- Closes the rear of a servo case and carries the pivot opposite its output.
- Datum: output axis x = y = 0, tail toward −x; z = 0 is the rear face, positive into the case; mm.
- Case: 65 × 30, x −52 to 13, starts at z 10.5, with 1.5 walls; the corners of its opening are R10.5. A circuit board's rim lies inside it at z 11.7 and must be kept from dropping.
- A motor, Ø24.4 about (−37, 0), stands out of the case into the cover: its end reaches z 3.2, its tail boss and terminals z 2.2, its wires z 1.75.
- Pivot bearing: bore 7, inner ring Ø8.6, z −5.9 to −1.9; it must be free to shift a few tenths along the axis.
- M2.5 case screws arrive from the far side at x −49.25 and 10.25, y ±12, tips at z 6.5. At the tail pair, bracket screws enter from outside to z 4.
- Two spare M2.5 threads at (−25.25, ±12).
- A rubber grommet, 7.5 wide, sits in the end wall at x 13, from z 4.7 to the seam.
- 130 N across the pivot at stall. Indoors; 20,000 a year.

One moulding can be cover and pivot together, since the pivot's load is small. At the post's step the stress is 130 N × 2.3 mm / 33 mm³ = 9 MPa, low for PBT-GF30. The post is 6.98 mm across, so the bearing pushes on with 0.02 mm of play. Its 8.6 mm collar stops 0.3 mm short of the bearing, which leaves the shift that was asked for. A 2.2 mm hole up the middle keeps the post from being one thick lump that sinks, and a 20 mm pad, 0.7 mm thick, stiffens the floor behind it.

Each corner has a tapered hole for a 10 mm brass insert. At the tail one insert serves both screws, which end 2.5 mm apart.

A 1 mm lip enters the case, locates the cover and stops 0.2 mm below the board. The notch for the grommet is open at the seam, so grommet and lead drop in already threaded.

The model, in FreeCAD:

```python
"""Rear cover."""

import math
import FreeCAD as App
import Part
from FreeCAD import Vector

CASE_L, CASE_W, CASE_H, CASE_R = 65, 30, 48, 2.5
NOSE = 13  # output axis to the near end
CASE_X = NOSE - CASE_L / 2  # middle of the case
REAR_SEAM = 10.5
EAVES = 44.5
BEVEL_W, BEVEL_H = 1.5, CASE_H - EAVES  # round the outer face
DIMPLE_D = 3
DIMPLE_H = 0.3
BLEND_R, KNEE_R, BOSS_BLEND_R = 0.8, 1.5, 0.3  # round the outer face, at the foot of the bevel, and on the bosses
DRAFT = 0.6
WALL = 1.5
SPIGOT_H, SPIGOT_PLAY = 1, 0.1  # the lip that locates the cover in the case: its height, and its play on each side
LEAD_IN = 0.3
PATTERN = 24  # between the two rows of inserts, and from the tail pair to the spare pair
CORNER_PITCH = 59.5
TAIL_X = CASE_X - CORNER_PITCH / 2
ROWS = (-PATTERN / 2, PATTERN / 2)
CORNERS = [(x, y) for x in (TAIL_X, TAIL_X + CORNER_PITCH) for y in ROWS]
REAR_INSERTS = [(TAIL_X + PATTERN, y) for y in ROWS]
M25_CLEAR = 2.9
INSERT_D = 3.5
LONG_INSERT_L = 10
INSERT_BOSS_D = 5.6
INSERT_HOLE_L, INSERT_BOSS_L = 5, 6  # the inserts are heat-set, the short ones into blind holes
LONG_HOLE_D = 3.32  # at the foot of the corner inserts' tapered holes
EDGE = 0.1
BAY_R = 10.5
LEDGE = 1
IDLER_BEARING = (7, 13, 4, 8.6)
IDLER_FACE = -6
POST_HOLE = 2.2
POST_COLLAR_D, POST_PLAY, POST_FLOAT = 8.6, 0.02, 0.4  # the bearing is pushed on, and slides; flush with the post's end, it stands 0.4 off the collar
POST_PAD_D, POST_PAD_H = 20, 0.7  # stiffens the floor behind the post
GROMMET_W = 7.5
GROMMET_Z = 4.7
GROMMET_TAPER = 3


def case_outline(z, inset=0, radius=CASE_R):
    x, y = CASE_L / 2 - inset - radius, CASE_W / 2 - inset - radius
    centres = [(x, y), (-x, y), (-x, -y), (x, -y)]
    arcs = [
        Part.makeCircle(radius, Vector(CASE_X + cx, cy, z), Vector(0, 0, 1), 90 * i, 90 * i + 90)
        for i, (cx, cy) in enumerate(centres)
    ]
    edges = []
    for arc, following in zip(arcs, arcs[1:] + arcs[:1]):
        start, end = arc.valueAt(arc.LastParameter), following.valueAt(following.FirstParameter)
        edges += [arc, Part.makeLine(start, end)]
    return Part.Wire(edges)


def bay_outline(z, inset=0):
    return case_outline(z, WALL + inset, BAY_R - inset)


def drafted(height):
    return height * math.tan(math.radians(DRAFT))


def boss(root, end, d, places, blend=0):
    """Drafted bosses: d across at their end, wider at their root."""
    low, high = sorted((root, end))
    radii = (d / 2 + drafted(high - low), d / 2)[:: 1 if end > root else -1]
    bosses = []
    for x, y in places:
        cone = Part.makeCone(*radii, high - low, Vector(x, y, low))
        if blend:
            cone = cone.makeFillet(blend, [e for e in cone.Edges if abs(e.CenterOfMass.z - end) < EDGE])
        bosses.append(cone)
    return bosses


def cover_sides(seam, eaves):
    """A cover's drafted outside, from its seam to its eaves."""
    lean = drafted(abs(eaves - seam))
    return Part.makeLoft([case_outline(seam), case_outline(eaves, lean, CASE_R - lean)], True, True)


def grommet_notch():
    """The notch of the grommet's neck, along the lead."""
    top = GROMMET_W / 2
    bottom = top - (REAR_SEAM - GROMMET_Z) * math.tan(math.radians(GROMMET_TAPER))
    points = [(-top, REAR_SEAM), (-bottom, GROMMET_Z), (bottom, GROMMET_Z), (top, REAR_SEAM), (-top, REAR_SEAM)]
    outline = Part.makePolygon([Vector(NOSE, y, z) for y, z in points])
    notch = Part.Face(outline).extrude(Vector(-NOSE / 2, 0, 0))
    return notch.makeFillet(1, [
        e for e in notch.Edges
        if abs(e.CenterOfMass.x - NOSE * 3 / 4) < EDGE and e.CenterOfMass.z < GROMMET_Z + EDGE
    ])


collar_z, lean = IDLER_FACE + IDLER_BEARING[2] + POST_FLOAT, drafted(REAR_SEAM - BEVEL_H)
cover = cover_sides(REAR_SEAM, BEVEL_H)
bevel = Part.makeLoft(
    [case_outline(BEVEL_H, lean, CASE_R - lean), case_outline(0, BEVEL_W, CASE_R - BEVEL_W)], True, True
)
cover = cover.fuse(bevel).removeSplitter()
cover = cover.makeFillet(KNEE_R, [e for e in cover.Edges if abs(e.CenterOfMass.z - BEVEL_H) < EDGE])
cover = cover.makeFillet(BLEND_R, [e for e in cover.Edges if abs(e.CenterOfMass.z) < EDGE])
cover = cover.multiFuse(
    boss(BEVEL_H + KNEE_R, 0, INSERT_BOSS_D - 0.5, CORNERS, BOSS_BLEND_R)
    + boss(BEVEL_H + KNEE_R, 0, INSERT_BOSS_D, REAR_INSERTS, BOSS_BLEND_R)
).removeSplitter()

# the lip also shuts the board in on its ledge
spigot = Part.Face(bay_outline(REAR_SEAM, SPIGOT_PLAY)).extrude(Vector(0, 0, SPIGOT_H))
cover = cover.fuse(spigot).removeSplitter()
bay_top = REAR_SEAM + SPIGOT_H
bay = Part.makeLoft(
    [bay_outline(WALL, LEDGE + drafted(bay_top - WALL)), bay_outline(bay_top, LEDGE)], True, True
)
cover = cover.cut(bay)
cover = cover.multiFuse(boss(WALL, INSERT_BOSS_L, INSERT_BOSS_D - 0.4, REAR_INSERTS)).removeSplitter()
pad = Part.makeCone(POST_PAD_D / 2, POST_PAD_D / 2 - 3 * POST_PAD_H, POST_PAD_H, Vector(0, 0, WALL))
cover = cover.fuse(pad).removeSplitter()

# idler post
collar = Part.makeCylinder(POST_COLLAR_D / 2, -collar_z, Vector(0, 0, collar_z))
post = Part.makeCylinder((IDLER_BEARING[0] - POST_PLAY) / 2, -IDLER_FACE, Vector(0, 0, IDLER_FACE))
post = post.makeChamfer(LEAD_IN, [e for e in post.Edges if abs(e.CenterOfMass.z - IDLER_FACE) < EDGE])
cover = cover.fuse(collar).fuse(post).removeSplitter()
cover = cover.cut(Part.makeCylinder(POST_HOLE / 2, -IDLER_FACE, Vector(0, 0, IDLER_FACE)))

# holes of the heat-set inserts, and the dimple in the middle of the face
for x, y in CORNERS:
    cover = cover.cut(Part.makeCone(INSERT_D / 2, LONG_HOLE_D / 2, LONG_INSERT_L, Vector(x, y, 0)))
    cover = cover.cut(Part.makeCylinder(M25_CLEAR / 2, REAR_SEAM, Vector(x, y, 0)))
for x, y in REAR_INSERTS:
    cover = cover.cut(Part.makeCylinder(INSERT_D / 2, INSERT_HOLE_L, Vector(x, y, 0)))
cover = cover.cut(Part.makeCone(DIMPLE_D / 2, DIMPLE_D / 2 - DIMPLE_H, DIMPLE_H, Vector(CASE_X, 0, 0)))

# notch of the grommet
cover = cover.cut(grommet_notch())
cover = cover.cut(Part.makeBox(NOSE, GROMMET_W, SPIGOT_H, Vector(NOSE / 2, -GROMMET_W / 2, REAR_SEAM)))

result = cover.removeSplitter()
Part.show(result)
```
